Needles on our cattle implant gun are changed in the field, without tools, by slackening a screwed cap. What we need is the piece under that cap that grips the needle. Datum: floor of the seat in the gun's boss, distances outward in mm.

The seat is 5 in diameter and 4 deep; beyond it the boss is bored 5.2 out to 10.5. The needle stands on the same floor. It is 3.1 outside, 3.15 at most, with a waist of 2.95 between 11.9 and 14.1. The cap has an inner cone of 15° half-angle that narrows outward and measures 4.5 across at 12.6 when tight.

The grip must stand a 50 N pull on the needle. The piece must not turn with the cap, nor come out with the needle. It gets wet with disinfectant. 10,000 a year.

Friction alone is a poor hold on a wet tube, so the jaws close into the needle's waist and its shoulder takes the pull. A pull also presses them against the cap's cone, which keeps them closed.

The piece is turned from free-cutting brass, slit with one saw cut and nickel plated. Its shank, 5.05 mm over the knurl and 3.5 mm long, is pressed into the 5 mm seat, so it neither turns nor leaves with the needle. Ahead of it the body is 4.5 mm across, free inside the boss.

The 1.6 mm slit leaves two fingers, 10.5 mm long. The bore is 3.2 mm, which passes the largest needle. Over the last 2 mm it narrows to jaws of 2.9 mm: a 3.1 mm needle spreads each by 0.1 mm, then they drop into the waist. A flared mouth of 3.25 mm lets the needle's tail in. Outside, the last 1.4 mm is coned at 15° to match the cap.

The model, in FreeCAD:

```python
"""Collet. The needle passes freely through its shank; the jaws at the ends of its two fingers spring into the needle's waist."""

from math import radians, tan
import FreeCAD as App
import Part
from FreeCAD import Vector

COLLET_D, COLLET_LENGTH, COLLET_STEP, COLLET_CONE, CONE_ANGLE = 4.5, 14, 0.6, 1.4, 15
COLLET_SHANK = (5.05, 3.5)
COLLET_BORE, COLLET_SLIT = 3.2, 1.6  # takes 11 gauge tube to ISO 9626, 3.15 at most
JAW_BORE = 2.9
JAW_LENGTH = 2
JAW_MOUTH = 3.25


def slope(angle):
    return tan(radians(angle))


def revolved(profile):
    """A round piece from its (radius, z) outline."""
    points = [Vector(0, radius, z) for radius, z in profile]
    face = Part.Face(Part.makePolygon(points + points[:1]))
    return face.revolve(Vector(0, 0, 0), Vector(0, 0, 1), 360)


r, bore, jaw, heel = COLLET_D / 2, COLLET_BORE / 2, JAW_BORE / 2, COLLET_LENGTH - JAW_LENGTH
shank_r, root = COLLET_SHANK[0] / 2, COLLET_SHANK[1]
collet = revolved([(bore, 0), (shank_r - 0.2, 0), (shank_r, 0.4), (shank_r, root), (r, root + COLLET_STEP), (r, COLLET_LENGTH - COLLET_CONE),
                   (r - COLLET_CONE * slope(CONE_ANGLE), COLLET_LENGTH), (JAW_MOUTH / 2, COLLET_LENGTH),
                   (jaw, COLLET_LENGTH - (JAW_MOUTH / 2 - jaw) / slope(30)), (jaw, heel), (bore, heel - (bore - jaw) / slope(59))])
slit = Part.makeBox(COLLET_SLIT, 2 * COLLET_D, COLLET_LENGTH, Vector(-COLLET_SLIT / 2, -COLLET_D, root))

result = collet.cut(slit)
Part.show(result)
```
